Needed: the housing that holds the collector lens over the LED in a microscope's base and keeps drips off the electronics below.

Datum: optical axis, bench z = 0, x to the rear.
- Stands on the base's deck, 81 wide with a round nose. Its curve (x, z) is an arc through (88, 71.5), (8, 47), (-70, 38.5), falling 0.8° to each side. From x = 45 to 92 the deck is open, 71.5 wide; from x = 45.5 rearward the housing hangs in this opening, no lower than z = 56. The deck is 3.5 thick, and under it the base's walls stand 73.5 apart.
- Below the opening lie the driver board, out to x = 74 and y = 34, and the switch, out to x = 76 and, with its terminals, from y = -19.5 to the base's side.
- Fixing from below at x = 33, y = ±15: 2.9 mm tapping screws whose tips reach z = 59.
- Lens: 40 mm diameter, rim 2 thick with its underside at z = 66, dome up to z = 77. Keep 36 mm clear below it.
- A loose 45 mm filter may be laid above the lens and lifted off by finger.
- Moving parts come down to z = 84 over the lens, to z = 61.6 behind x = 83, and to z = 20 behind x = 90.
- Wiped with 70% ethanol. 5,000 a year.

Drips decide the top: it has no opening except the one that the lens fills. The seven slots behind the lamp are only 0.6 mm deep in a 2 mm wall, so they keep a floor.

The sides need a seal. Behind x = 45 a gap of 0.7 mm is left between the skirt and each side of the deck's opening. Behind x = 70 the deck has risen above the skirt, and the gap is 1.7 mm, to the base's wall. Left open, the gaps would let what runs off the top there drip on the board's edge and the switch. So a bead of silicone sealant closes both, from x = 45 to 81. It is laid from below once the housing is screwed down and before the board goes in. It laps under the skirt's lower edge, which at x = 45.5 hangs no lower than the deck's top; behind x = 70 it fills the gap between skirt and wall. The sealant is a neutral-curing one, because the acetic kind gives off acid that corrodes the board. To take the housing off again, the bead must be cut. What runs off the rear edge falls behind the board and the switch.

It is moulded in ABS, which takes the curved underside and the lens seat in one piece. The skirt's lower edge is cut to the deck's arc and its side fall as far as x = 45.5, is level at z = 56 behind that, and ends at x = 81, clear of the moving bracket.

The lens drops into a 40.2 mm seat on a ledge with a 38 mm opening, and is glued in all round so that no drip seeps past it. Round it the wall rises and folds back on itself at about 2 mm thickness; a solid collar there would sink as it cools. The rim ends at z = 81, which is 4 mm above the dome, so a filter laid on it cannot touch the glass and, if it is less than 3 mm thick, stays under the moving parts. Notches in the rim let fingers under the filter.

Two posts with 2.2 mm tapered holes take the tapping screws.

The model, in CadQuery:

```python
"""Light housing."""

from math import radians, tan
import cadquery as cq

UP = (0, 0, 1)
DOWN = (0, 0, -1)
SIDES = (1, -1)
DRAFT = 0.8
DECK = [(88, 71.5), (8, 47), (-70, 38.5)]
HOUSING_SCREWS = [(33, s * 15) for s in SIDES]
HOUSING_TOP, HOUSING_HALF, HOUSING_END, DECK_END, COLLECTOR_Z = 61.5, 35, 81, 45, 66
LAMP_WALL = [(28.5, 59.5), (30.5, 59.5), (30.3, 71), (27, 78), (23.7, 78), (23.5, 81), (21.3, 81), (20.1, COLLECTOR_Z), (19, COLLECTOR_Z), (19, 64), (22, 64), (23, 76), (25.8, 76), (28.3, 70.5)]
FILTER_NOTCH = [(-10.5, 82), (-4, 78.6), (4, 78.6), (10.5, 82)]  # lets the fingers lift a filter off the rim
VENTS, VENT_L, VENT_W = [(59, 7 * k) for k in range(-3, 4)], 28, 3
VENT_DEPTH = 0.6  # the slots of the light housing have floors, which keep spills off the board


def peg(at, way, d, length, taper=1):
    """A boss or core pin, d at its tip, that widens along way."""
    return cq.Solid.makeCone(d / 2, d / 2 + length * tan(radians(taper)), length, cq.Vector(*at), cq.Vector(*way))


def nosed(z, front, half, rear):
    """A plan with a round front."""
    return (
        cq.Workplane("XY", origin=(0, 0, z))
        .moveTo(rear, -half)
        .lineTo(rear, half)
        .lineTo(front + half, half)
        .threePointArc((front, 0), (front + half, -half))
        .close()
        .val()
    )


def under_housing():
    """What is cut away below: the deck's form, and from x = 45.5 rearward all under z = 56."""
    level = cq.Workplane("XY", origin=(DECK_END + 0.5, 0, 56)).box(100, 130, 30, centered=(False, True, False))
    return (
        cq.Workplane("XZ")
        .moveTo(-70, 0)
        .lineTo(120, 0)
        .lineTo(120, DECK[0][1])
        .lineTo(*DECK[0])
        .threePointArc(*DECK[1:])
        .close()
        .extrude(60, taper=DRAFT)
        .mirror("XZ", union=True)
        .cut(level)
    )


def housing_skirt(wall):
    """From x = 45 to 81 a bead of silicone, laid at assembly, seals its sides to the deck and the base's walls."""
    lean = lambda z: -32.5 - (HOUSING_TOP - z) * tan(radians(36)) + 1.25 * wall
    plans = [nosed(z, lean(z), HOUSING_HALF - wall + grow, HOUSING_END - wall + grow) for z, grow in ((36, 0.6), (HOUSING_TOP - wall, 0))]
    return cq.Workplane(obj=cq.Solid.makeLoft(plans, True))


housing = housing_skirt(0).faces(">Z").edges().fillet(1).cut(housing_skirt(2))
for p in HOUSING_SCREWS:
    housing = housing.union(cq.Workplane(obj=peg((*p, 48), UP, 6, 12)))
for p in HOUSING_SCREWS:
    housing = housing.cut(cq.Workplane(obj=peg((*p, HOUSING_TOP - 1.5), DOWN, 2.2, 12, 0.5)))

housing = (
    housing.cut(under_housing())
    .copyWorkplane(cq.Workplane("XY", origin=(0, 0, HOUSING_TOP)))
    .circle(29)
    .cutBlind(-2)
    .pushPoints(VENTS)
    .slot2D(VENT_L + VENT_W, VENT_W)
    .cutBlind(-VENT_DEPTH)
)

lamp_wall = cq.Workplane("XZ").polyline(LAMP_WALL).close().revolve(360, (0, 0, 0), (0, 1, 0))
filter_notch = cq.Workplane("YZ").polyline(FILTER_NOTCH).close().extrude(HOUSING_HALF, both=True)

result = housing.union(lamp_wall).cut(filter_notch)
```
